Each throwing motor in a ball launcher sits in a pocket and must be kept from backing out. Measured from the motor's axis and the rear face of its can, two posts for 2.9 mm screws stand at ±16 mm, their faces 2 mm behind the can. A foam pad, 3 mm thick when free, lies between can and clamp. At right angles to the line of posts, solder terminals, 0.4 mm thick, are centred 8 mm either side of the axis and reach 3.5 mm back. The rear bearing is 8 mm across. While the wheel is pressed on at the other end, a tool must support the shaft from behind. We build 60,000 a year.

The posts set a bar across the can and the terminals limit its width. At 13 mm it passes the terminals with 1.3 mm to spare on each side; at 41 mm long it covers both posts.

The posts stand 2 mm behind the can, so screwing the bar down squeezes the 3 mm pad by 1 mm. The foam takes up differences in can length, and the bar can seat flat on its posts every time.

An 8.2 mm hole in the middle clears the bearing and lets the press tool reach the shaft, so the pressing force does not go through the plastic.

It is a simple ABS moulding, parted at the face towards the motor. The bar is 4 mm deep but hollowed from the back to a 2 mm plate with a rim, which stiffens it without a thick section. Two 3.2 mm holes take the screws.

The part in FreeCAD (millimetres):

```python
"""Motor clamp. A bar across a wheel motor's pad; the wheel's press backs the shaft through its hole

The origin is on the motor's axis, in the face that bears on the posts, 2 mm behind the can; +z points away from the motor, and y runs from post to post.
"""

import math

import FreeCAD as App
import Part
from FreeCAD import Vector

WALL = 2
DRAFT = 0.7
CASE_SCREW = (2.9, 9.5)
CLEAR_D = {2.2: 2.4, 2.9: 3.2}
CLAMP_PITCH = 32
CLAMP_W = 13
CAN_BOSS_D = 8


def rounded_rectangle(width, length, radius, z):
    x, y = width / 2, length / 2
    cx, cy = x - radius, y - radius
    up = Vector(0, 0, 1)
    return Part.Wire([
        Part.makeLine(Vector(x, -cy, z), Vector(x, cy, z)),
        Part.makeCircle(radius, Vector(cx, cy, z), up, 0, 90),
        Part.makeLine(Vector(cx, y, z), Vector(-cx, y, z)),
        Part.makeCircle(radius, Vector(-cx, cy, z), up, 90, 180),
        Part.makeLine(Vector(-x, cy, z), Vector(-x, -cy, z)),
        Part.makeCircle(radius, Vector(-cx, -cy, z), up, 180, 270),
        Part.makeLine(Vector(-cx, -y, z), Vector(cx, -y, z)),
        Part.makeCircle(radius, Vector(cx, -cy, z), up, 270, 360),
    ])


def drafted_block(width, length, radius, z, amount):
    """A rounded block from z to z + amount, narrowing by DRAFT on the way"""
    inset = abs(amount) * math.tan(math.radians(DRAFT))
    start = rounded_rectangle(width, length, radius, z)
    end = rounded_rectangle(width - 2 * inset, length - 2 * inset, radius - inset, z + amount)
    return Part.makeLoft([start, end], True, True)


def bore(at, way, d, depth):
    return Part.makeCylinder(d / 2, depth, Vector(*at), Vector(*way))


clamp = drafted_block(CLAMP_W, CLAMP_PITCH + 9, 3, 0, 2 * WALL)
clamp = clamp.cut(drafted_block(CLAMP_W - 3, CLAMP_PITCH + 6.4, 1.7, 2 * WALL, -WALL))
clamp = clamp.cut(bore((0, 0, 0), (0, 0, 1), CAN_BOSS_D + 0.2, WALL))
for side in (-1, 1):
    clamp = clamp.cut(bore((0, side * CLAMP_PITCH / 2, 0), (0, 0, 1), CLEAR_D[CASE_SCREW[0]], WALL))

result = clamp
Part.show(result)
```
